- Closes the right end of a whiteboard's pen tray and locks the tray's hook in the rail above. Pushed on and pulled off by hand along the tray.
- Datum: x 0 at the tray's cut end, positive outward; y up from the rail's lower edge; z forward from the rail's back.
- Tray: front tube, 10 outside and 7 bore, centred on y -0.5, z 75. Floor top at y -3.8, with a 3 mm hole at x -6.5, z 54. Floor underside at y -5.5. Under the rail, as far as z 14, the tray is a flange 3 thick with its top at y -0.8.
- Rail: lies over the tray as far as z 20, its front edge rounded by 8. Its groove is 3 deep and starts at z 1.2.
- The tray's hook stands in the groove with its back at z 3.45. It escapes if it can move back by 1.85.
- Nothing may pass z 97.
- The cap is also the bumper where the tray's slide ends.
- 20,000 a year, indoors.

Everything that holds this cap lies along the push, so I mould it in ABS and draw it along the tray, with no slides.

It is a 1.8 mm shell, 14 mm wide, and 8 mm of that sleeves over the tray. Two ribs and the key's stem meet the cut end and stop it. The shell is a wedge, low at the wall and rounded to 7.5 mm about the tube. Its rim is open above the flange, where the rail leaves no height.

A 6.7 mm peg in the tube locates the front. A key 1.95 mm thick fills the groove behind the hook with 0.15 mm on each side, so the hook can move back only 0.3 mm and stays in.

A tongue 1.2 mm thick lies just above the floor, and its nib drops 0.8 mm into the hole. The nib has a gentle ramp for pushing on and a 60 degree one that still lets go by hand. A small window in the end wall lets the mould form the nib's outer side.

The part in CadQuery (millimetres):

```python
"""Right cap. The tray's cut end lies at x = 0, against two stop ribs and the key's stem."""

from math import atan2, cos, radians, sin, tan
import cadquery as cq

DRAFT, FINE_DRAFT = 1, 0.5  # on walls, and on what fits or springs
FINE_SLOPE = tan(radians(FINE_DRAFT))
SNUG = 0.15
PLAY = 0.2
ROOT_R = 0.6  # inside corners of the mouldings
RAIL_WALL = 1.2
TIP_R = 0.4
GROOVE_D = 3
GROOVE_MOUTH = 4.8
LEDGE_Z = RAIL_WALL + GROOVE_MOUTH
STOCK = 120  # plain shapes are drawn this large, then trimmed
LIP_D = 10
TRAY_DROP = 5.5
TRAY_D = 80
TRAY_TIP_T = 1.7
NECK_T = 2.4
LIP_WALL = 1.5
NECK_Z = LEDGE_Z - SNUG - NECK_T
FLOOR_Y = TRAY_TIP_T - TRAY_DROP
LIP_Y, LIP_Z = LIP_D / 2 - TRAY_DROP, TRAY_D - LIP_D / 2
CAP_W, CAP_NOSE_R, CAP_EDGE_R = 14, 7.5, 3
CAP_HEEL_R, CAP_WALL, CAP_END, CAP_OPEN, CAP_SEAT = 3.3, 1.8, 2, 22, 6
CAP_STOPS_Z, PEG_L, PEG_WALL = (28, 66), 11, 1.2
CLIP_Z, CLIP_W, CLIP_T, CLIP_GAP = 54, 16, 1.2, 0.1  # spring tongue over the tray's floor
NIB_W, NIB_H, NIB_RAMP, NIB_HOLE_D, NIB_HOLE_AT = 2, 0.9, 60, 3, 6.5  # its nib, and the tray's hole
CAP_MOUTH, CAP_FLOOR = CAP_SEAT - CAP_W, CAP_SEAT - CAP_END  # along x
CAP_HEEL = LIP_Y - CAP_NOSE_R + CAP_HEEL_R, CAP_HEEL_R
KEY_T, KEY_Z = NECK_Z - RAIL_WALL - 2 * SNUG, (NECK_Z + RAIL_WALL) / 2


def across(x):
    """A workplane across the cap, with y and z as its axes."""
    return cq.Workplane("YZ", origin=(x, 0, 0))


def cap_outline(inset):
    """A wedge from a small round at the wall to a large one about the lip."""
    rise = 2 * atan2(CAP_NOSE_R - CAP_HEEL_R, LIP_Z - CAP_HEEL_R)
    front, back = CAP_NOSE_R - inset, CAP_HEEL_R - inset
    heel_y, heel_z = CAP_HEEL
    return (
        across(CAP_MOUTH)
        .moveTo(LIP_Y + front * cos(rise), LIP_Z - front * sin(rise))
        .threePointArc((LIP_Y, LIP_Z + front), (LIP_Y - front, LIP_Z))
        .lineTo(heel_y - back, heel_z)
        .threePointArc((heel_y, heel_z - back), (heel_y + back * cos(rise), heel_z - back * sin(rise)))
        .close()
    )


def cap_block():
    return cap_outline(0).extrude(CAP_W, taper=DRAFT).faces(">X").edges().fillet(CAP_EDGE_R)


def cap_key():
    """A stem and a blade that fills the groove's mouth behind the tray's hook, so that the hook can't leave."""
    heel, top = CAP_HEEL[0] - CAP_HEEL_R + CAP_WALL, GROOVE_D - PLAY
    stem, blade = (
        across(CAP_FLOOR)
        .center((low + top) / 2, KEY_Z)
        .rect(top - low, KEY_T)
        .extrude(-length, taper=FINE_DRAFT)
        for low, length in ((heel, CAP_SEAT - CAP_END), (0, CAP_W - CAP_END))
    )
    return stem.union(blade.faces("<X").edges().chamfer(TIP_R))


def nib_outline():
    """Along x and y: the nib's steep side lies at the near edge of the tray's hole, its gentle side leads in."""
    edge = -NIB_HOLE_AT + (NIB_HOLE_D ** 2 - NIB_W ** 2) ** 0.5 / 2
    run, clip, mouth = 1 / tan(radians(NIB_RAMP)), FLOOR_Y + CLIP_GAP, CAP_MOUTH
    return ((edge + CLIP_GAP * run, clip), (edge, clip + CLIP_T / 2), (mouth, clip + CLIP_T / 2), (mouth, clip + PLAY),
            (edge - (NIB_H - CLIP_GAP) * run - PLAY, clip - NIB_H), (edge - (NIB_H - CLIP_GAP) * run, clip - NIB_H))


def nib_window():
    """Through the cap's end, as far as the nib."""
    length = CAP_SEAT - nib_outline()[-1][0]
    width = NIB_W + 2 * length * FINE_SLOPE
    return (
        across(CAP_SEAT)
        .center(FLOOR_Y + CLIP_GAP + PLAY - NIB_W / 2, CLIP_Z)
        .rect(width, width)
        .extrude(-length, taper=FINE_DRAFT)
    )


depth = CAP_W - CAP_END
cavity = cap_outline(CAP_WALL).extrude(depth, taper=DRAFT).faces(">X").edges().fillet(ROOT_R)

# the rim is open where the flange lies under the rail
opening = (
    across(CAP_MOUTH)
    .center(CAP_HEEL[0] + CAP_OPEN / 2, 0)
    .rect(CAP_OPEN, 2 * CAP_OPEN)
    .extrude(depth, taper=DRAFT)
)

# stop ribs
ribs = (
    across(CAP_FLOOR)
    .pushPoints([(0, z) for z in CAP_STOPS_Z])
    .rect(STOCK, CLIP_T)
    .extrude(CAP_END - CAP_SEAT, taper=DRAFT)
    .intersect(cap_outline(CAP_WALL / 2).extrude(depth))
)

# peg in the lip
peg_r, narrowing = LIP_D / 2 - LIP_WALL - SNUG, PEG_L * FINE_SLOPE
peg_at, peg_dir = cq.Vector(CAP_FLOOR, LIP_Y, LIP_Z), cq.Vector(-1, 0, 0)
bore = cq.Solid.makeCone(peg_r - PEG_WALL, peg_r - PEG_WALL + narrowing, PEG_L, peg_at, peg_dir)
peg = (
    cq.Workplane(obj=cq.Solid.makeCone(peg_r, peg_r - narrowing, PEG_L, peg_at, peg_dir))
    .faces("<X")
    .edges()
    .chamfer(TIP_R)
    .cut(cq.Workplane(obj=bore))
)

# spring tongue
tongue_y = FLOOR_Y + CLIP_GAP + CLIP_T / 2
tongue = (
    across(CAP_FLOOR)
    .center(tongue_y, CLIP_Z)
    .rect(CLIP_T, CLIP_W)
    .extrude(-depth, taper=FINE_DRAFT)
)
tongue_root = cq.selectors.BoxSelector(
    (CAP_FLOOR - 0.1, tongue_y - CLIP_T, CLIP_Z - CLIP_W / 2 - 1),
    (CAP_FLOOR + 0.1, tongue_y + CLIP_T, CLIP_Z + CLIP_W / 2 + 1),
)

nib = (
    cq.Workplane("XY", origin=(0, 0, CLIP_Z))
    .polyline(nib_outline())
    .close()
    .extrude(NIB_W / 2, both=True)
)

result = (
    cap_block()
    .cut(cavity)
    .cut(opening)
    .union(ribs)
    .union(peg)
    .union(tongue)
    .edges(tongue_root)
    .fillet(ROOT_R)
    .cut(nib_window())
    .union(nib)
    .union(cap_key())
)
```
